An animal in a tunnel trap pushes this trigger with its nose, and the trap fires. Datum: the axis of the trigger's hinge bar, where it crosses under the trap's shaft; x right seen from the front, y rearward, z up (mm).

1. It hinges on a fixed 3.2 mm bar along x, which bends away at x = -12.5 and x = 23.5. The bar has no free end.
2. It straddles a 3.2 mm shaft along y at x = 0, z = 3.5.
3. It holds down the tail of a trip rod: 3.2 mm wire along y at x = 16, centred at z = 7, ending at y = 1. The tail pushes up with 8 N.
4. A rearward push of 0.5 to 3 N, about 25 mm above the bar, must release the tail.
5. A spring's leg stands behind, its front face at y = 10. The tail must be free before the trigger gets there.
6. Wet, gritty soil with no coating; 60,000 a year.

I make it an arch, so the nose meets it anywhere across the shaft. It is 3.2 mm 301 stainless spring wire, with feet centred at x = -8 and 20, close to the bar's end bends, which keep it from sliding. The top is 24.5 mm above the hinge.

The left foot is an eye. The right foot passes under the bar and rises behind it into a hook that opens downward over the tail. The hook's bar is 10 mm above the hinge and 1 mm ahead of it, so the tail's push passes close to the hinge and mainly friction holds the trigger up. I estimate 1.2 to 2.4 N to release it, to be tested.

It lets go after 28 degrees. The arch leans 7 mm forward when set, so its rear face is then at y = 7. Upright, it would need to reach y = 13 and would meet the spring first.

The former leaves both feet open, and a fixture closes them round the bar to a 3.6 mm bore.

The part in FreeCAD (millimetres):

```python
"""Trigger."""

from math import cos, radians, sin, tan

import FreeCAD as App
import Part
from FreeCAD import Vector

wire = 3.2
bend_r = 3.3  # about the wrap on its own diameter that this wire is sold to bear
eye_play = 0.4
eye_r = wire + eye_play / 2
arch_left, arch_right, arch_taper, arch_y, arch_z = -8, 20, 1, -7, 24.5  # leans forward, so that it lets go well short of the spring's leg
foot_wrap, foot_stub = 245, 0.8
hook_lean, hook_rise, hook_width = 26, 9.7, 7.5
hook_tip = Vector(-11, -2, -5)  # from the hook's upper corner


def polar(x, radius, angle):
    # angles run from +y up to +z
    return Vector(x, radius * cos(radians(angle)), radius * sin(radians(angle)))


def eye(x, start, end):
    """Corners of a wire wrapped round the x axis from one angle to another, in about quarter turns."""
    count = round(abs(end - start) / 90)
    step = (end - start) / count
    turned = [step * (i + 0.5) for i in range(count)]
    return [polar(x, eye_r / cos(radians(step / 2)), start + a) for a in turned]


def bend(points, radius):
    """A wire through the points, with its corners rounded."""
    edges = []
    start = points[0]
    for before, corner, after in zip(points, points[1:], points[2:]):
        back, ahead = (before - corner).normalize(), (after - corner).normalize()
        half = back.getAngle(ahead) / 2
        arc_start = corner + back * (radius / tan(half))
        arc_middle = corner + (back + ahead).normalize() * (radius / sin(half) - radius)
        arc_end = corner + ahead * (radius / tan(half))
        edges.append(Part.makeLine(start, arc_start))
        edges.append(Part.Arc(arc_start, arc_middle, arc_end).toShape())
        start = arc_end
    edges.append(Part.makeLine(start, points[-1]))
    return Part.Wire(edges)


def trigger_path(wrap=foot_wrap, lean=hook_lean):
    """With less wrap and lean, the same length of wire with its feet still open."""
    stub = foot_stub + eye_r * radians(foot_wrap - wrap)
    hook = App.Placement(Vector(0, 0, 0), App.Rotation(Vector(1, 0, 0), lean)) * App.Placement(
        Vector(arch_right, eye_r, hook_rise + eye_r * radians(hook_lean - lean)), App.Rotation())
    points = [
        polar(arch_left, eye_r, 180 + wrap) + polar(0, stub, 270 + wrap), *eye(arch_left, 180 + wrap, 180),  # left foot
        Vector(arch_left + arch_taper, arch_y, arch_z), Vector(arch_right - arch_taper, arch_y, arch_z),  # arch
        *eye(arch_right, 180, 360 + lean),  # right foot
        hook.multVec(Vector(0, 0, 0)), hook.multVec(Vector(-hook_width, 0, 0)), hook.multVec(hook_tip),
    ]
    return bend(points, bend_r)


path = trigger_path()
diameter = wire

first = path.Edges[0]
profile = Part.Wire(Part.makeCircle(diameter / 2, first.valueAt(0), first.tangentAt(0)))
result = path.makePipeShell([profile], True, True)
Part.show(result)
```
